This part fixes an electric press cylinder to the jaw of a cast frame and holds the ram's guide bush. Datum: ram axis, jaw's top face.

- Jaw: 85 mm thick, bored 80 mm, with M10 threads on a 126 × 84 mm rectangle. A load cell flange rises to 4 mm below it, so nothing may stick out underneath.
- Barrel above: 90 mm square, with a 73 mm seat 7 mm deep and M8 threads on a 68 mm square, screwed from below.
- Ram: 60 mm. Its bush is 70 mm outside and 100 mm long, pressed in from below and followed by a wiper 70 mm across and 7 mm high.
- Grease: an M6 nipple on the left, 18 mm above the jaw, level with the bush's feed groove.

Pressing pulls the barrel upward with up to 12.6 kN. Indoors, 50 a year.

Bush and wiper need 107 mm of length, and the jaw offers only 85 mm. The part is therefore a flange with a long nose: the nose hangs 84 mm into the jaw, and the bush runs on 23 mm into the flange. Cut from a block, it would lose three quarters of the metal, so it is sand cast in GJL-300 round a core, then turned and milled.

The flange is 160 × 120 × 30 mm. Its M10 bolts stand outside the barrel, 29 mm beyond the M8 screws. Half the pull bends it by 6,300 × 29 = 183 N·m. The moment stays the same between the M8 screws, and across the middle of the bore only 120 − 70 = 50 mm of width remains, so the stress is about 24 MPa, not counting the help of the nose.

The M8 heads sink 9 mm into the underside, clear of the jaw.

One 70 mm bore takes bush and wiper. Above it the way narrows to 62 mm, a stop for the bush with 1 mm round the ram.

The nose is turned to 79.93 mm, because pressing in the bush swells it by about 0.03 mm.

CAD program (FreeCAD, mm):

```python
"""Foot flange."""

import FreeCAD as App
import Part
from FreeCAD import Vector

UP, DOWN = Vector(0, 0, 1), Vector(0, 0, -1)
LEFT = Vector(-1, 0, 0)
CORE = {3: 2.5, 4: 3.3, 5: 4.2, 6: 5, 8: 6.8, 10: 8.5, 12: 10.2, 16: 14}
CLEAR = {3: 3.4, 4: 4.5, 5: 5.5, 6: 6.6, 8: 9, 10: 11, 12: 13.5}
COUNTERBORE = {5: 10, 6: 11, 8: 14, 10: 20}
SUNK = {m: m + 1 for m in COUNTERBORE}  # a counterbore's depth
SPIGOT_PLAY, LEAD_IN, EDGE = 0.04, 1, 0.5  # H7 bores take spigots this much under size; chamfers of bores and of plain edges
FLANGE_W, FLANGE_D, FLANGE_T, FLANGE_R, FLANGE_BOLTS = 160, 120, 30, 8, (126, 84)
NOSE_D, NOSE_L, SPIGOT_H, RAM_WAY = 80, 84, 6, 62
BUSH_D = 70
BUSH_L = 100
WIPER_H = 7
NOSE_SWELL = 0.03
PRESS_LEAD = 2  # length of the tapers that lead nose and bush in
GREASE_H = 18
NIPPLE_THREAD = 7
TIE_SQUARE = 68
BARREL_SEAT = 73


def corners(w, d):
    return [Vector(a * w / 2, b * d / 2, 0) for a, b in ((1, 1), (-1, 1), (-1, -1), (1, -1))]


def drill(points, normal, d, depth):
    """Holes into the face that has this normal."""
    return [Part.makeCylinder(d / 2, depth, p, normal * -1) for p in points]


def counterbore(points, normal, m, depth):
    return drill(points, normal, CLEAR[m], depth) + drill(points, normal, COUNTERBORE[m], SUNK[m])


def rounded(w, d, h, r):
    box = Part.makeBox(w, d, h, Vector(-w / 2, -d / 2, 0))
    upright = [e for e in box.Edges if e.BoundBox.ZLength > h / 2]
    return box.makeFillet(r, upright)


def turn(profile):
    """Revolves (diameter, z) points, and all that lies between them and the axis."""
    section = [(0, profile[0][1]), *profile, (0, profile[-1][1])]
    points = [Vector(d / 2, 0, z) for d, z in section]
    face = Part.Face(Part.makePolygon(points + points[:1]))
    return face.revolve(Vector(0, 0, 0), UP, 360)


def lead_in(d, z, inward, size=LEAD_IN):
    """The chamfered mouth of a bore that goes up (1) or down (-1) from z."""
    return [(d + 2 * size, z), (d, z + inward * size)]


def tip(d, z, inward, size=EDGE):
    """The chamfered end of a shaft that goes up (1) or down (-1) from z."""
    return [(d - 2 * size, z), (d, z + inward * size)]


FLANGE_TOP, BUSH_SEAT_Z = FLANGE_T + SPIGOT_H, WIPER_H + BUSH_L - NOSE_L
FLANGE_NOSE = [(NOSE_D - 2 * LEAD_IN, -NOSE_L), *((NOSE_D - SPIGOT_PLAY - NOSE_SWELL, z) for z in (PRESS_LEAD - NOSE_L, 0))]
FLANGE_SPIGOT = [*tip(BARREL_SEAT - SPIGOT_PLAY, FLANGE_TOP, -1), (BARREL_SEAT - SPIGOT_PLAY, FLANGE_T)]
FLANGE_BORE = [*lead_in(BUSH_D, -NOSE_L, 1), (BUSH_D, BUSH_SEAT_Z), (RAM_WAY, BUSH_SEAT_Z), (RAM_WAY, FLANGE_TOP)]
FLANGE_NIPPLE = [Vector(-FLANGE_W / 2, 0, GREASE_H)]
TIE_HOLES = corners(TIE_SQUARE, TIE_SQUARE)

part = rounded(FLANGE_W, FLANGE_D, FLANGE_T, FLANGE_R)
part = part.fuse(turn(FLANGE_NOSE)).fuse(turn(FLANGE_SPIGOT)).removeSplitter()
part = part.cut(turn(FLANGE_BORE))
holes = [
    *drill(corners(*FLANGE_BOLTS), DOWN, CLEAR[10], FLANGE_T),
    *counterbore(TIE_HOLES, DOWN, 8, FLANGE_T),
    *drill(FLANGE_NIPPLE, LEFT, CORE[6], FLANGE_W / 2),  # grease way to the bush
    *drill(FLANGE_NIPPLE, LEFT, 6, NIPPLE_THREAD),
]
for hole in holes:
    part = part.cut(hole)

result = part.removeSplitter()
Part.show(result)
```
